The speed controller of a mains power tool sits on top of its motor, and all of it is live. We need a holder in which the board can be potted as one unit. Datum: the motor axis and the top of the tail bearing's tower, up positive.

The tower is open on top, with a magnet ring turning 1 mm below; the holder must shut it. Two posts on the motor housing stand level with the tower at x = ±17.3, for 2.9 mm screws. A flat heat sink lies at +10 and is held by the same screws; its flaps hang down at x = −34 and x = 28. The board is 1.6 mm thick with parts 3.4 mm high. Four 2.2 mm and five 1 mm wires come up from below. Stay within 38 mm of the axis. Cooling air reaches 40 °C. Volume is 3,000 a year.

An open-topped tray holds the resin while it cures and then stays as insulation. I mould it in flame-retardant PA6-GF30 with 1.5 mm walls.

It is 10 mm high, from the tower to the heat sink, so its closed floor caps the magnet and its rim meets the sink. The outline is 58 by 59 mm with the front corners cut off, which keeps it inside the 38 mm circle and between the flaps.

Two posts rise from the floor. Their wider feet hold the board 2 mm up, so resin runs underneath. Above the board they narrow to 6.4 mm and go on to the sink, sleeving the screws from the live board. The floor has nine wire holes, each 0.1 mm over its wire, so that little resin leaks. Walls and posts are drafted 1°, and the tray comes out of a two-plate mould.

The part in OpenSCAD (millimetres):

```openscad
// Board tray, drawn about the motor axis. The top of the bearing's tower, the brief's zero, lies at z = 282.

$fn = 96;
eps = 0.01;

TRAY_Z = 282;
TRAY_WALL = 1.5;
TRAY_FRONT = -32;
TRAY_REAR = 26;
TRAY_SIDE = 29.5;
POST_D = 6.4;
TRAY = [  // x, y, corner radius
    [TRAY_FRONT, -19, 3],
    [-21, -TRAY_SIDE, 3],
    [TRAY_REAR, -TRAY_SIDE, 7],
    [TRAY_REAR, TRAY_SIDE, 7],
    [-21, TRAY_SIDE, 3],
    [TRAY_FRONT, 19, 3]
];
BOARD_Z = 285.5;
BOARD_SCREWS = [[-17.3, 0], [17.3, 0]];
SINK_Z = 292;
PAD_PITCH = 3.6;
WIRE_D = 2.2;
THIN_WIRE_D = 1;
PADS = [  // centre, wire diameter, places in the row
    [[19.5, 21], WIRE_D, [0]],               // live
    [[19.5, 11], WIRE_D, [0]],               // motor
    [[20.5, -10], WIRE_D, [0]],              // neutral
    [[20.5, -15.5], WIRE_D, [0]],            // return
    [[-28, 9], THIN_WIRE_D, [-1, 0, 1]],     // wheel
    [[-28, -9], THIN_WIRE_D, [-0.5, 0.5]]    // thermistor
];

function xy(p) = [p[0], p[1]];
function unit(v) = v / norm(v);

// Centre of the arc that rounds corner i of an outline.
function arc_centre(points, i) =
    let (
        n = len(points),
        p = xy(points[i]),
        u = unit(xy(points[(i + n - 1) % n]) - p),
        v = unit(xy(points[(i + 1) % n]) - p)
    )
    p + (u + v) * points[i][2] / abs(cross(u, v));

// A cone of diameter d at z0 that narrows by its taper on the way to z1.
module peg(d, z0, z1, taper = 1, at = [0, 0]) {
    height = abs(z1 - z0);
    translate([at[0], at[1], z0])
        mirror([0, 0, z1 < z0 ? 1 : 0])
            cylinder(h = height, r1 = d / 2, r2 = d / 2 - height * tan(taper));
}

// An outline at z0 that narrows by its taper on the way to z1.
module prism(points, z0, z1, taper = 1, inset = 0) {
    hull()
        for (i = [0 : len(points) - 1])
            peg(2 * (points[i][2] - inset), z0, z1, taper, arc_centre(points, i));
}

module tray_hollow() {
    difference() {
        prism(TRAY, SINK_Z + eps, TRAY_Z + TRAY_WALL, 1, TRAY_WALL);
        for (at = BOARD_SCREWS) {  // posts that carry board and heat sink, and sleeve the screws
            peg(POST_D + 2, TRAY_Z, BOARD_Z, at = at);
            peg(POST_D, BOARD_Z, SINK_Z + 2 * eps, at = at);
        }
    }
}

module wire_holes() {
    for (pad = PADS, k = pad[2])
        translate([pad[0][0], pad[0][1] + k * PAD_PITCH, TRAY_Z - eps])
            cylinder(h = BOARD_Z - TRAY_Z + eps, d = pad[1] + 0.1);
}

module tray() {
    difference() {
        prism(TRAY, SINK_Z, TRAY_Z);
        tray_hollow();
        wire_holes();
        for (at = BOARD_SCREWS)
            peg(3.2, SINK_Z + eps, TRAY_Z - eps, -1, at);
    }
}

tray();
```
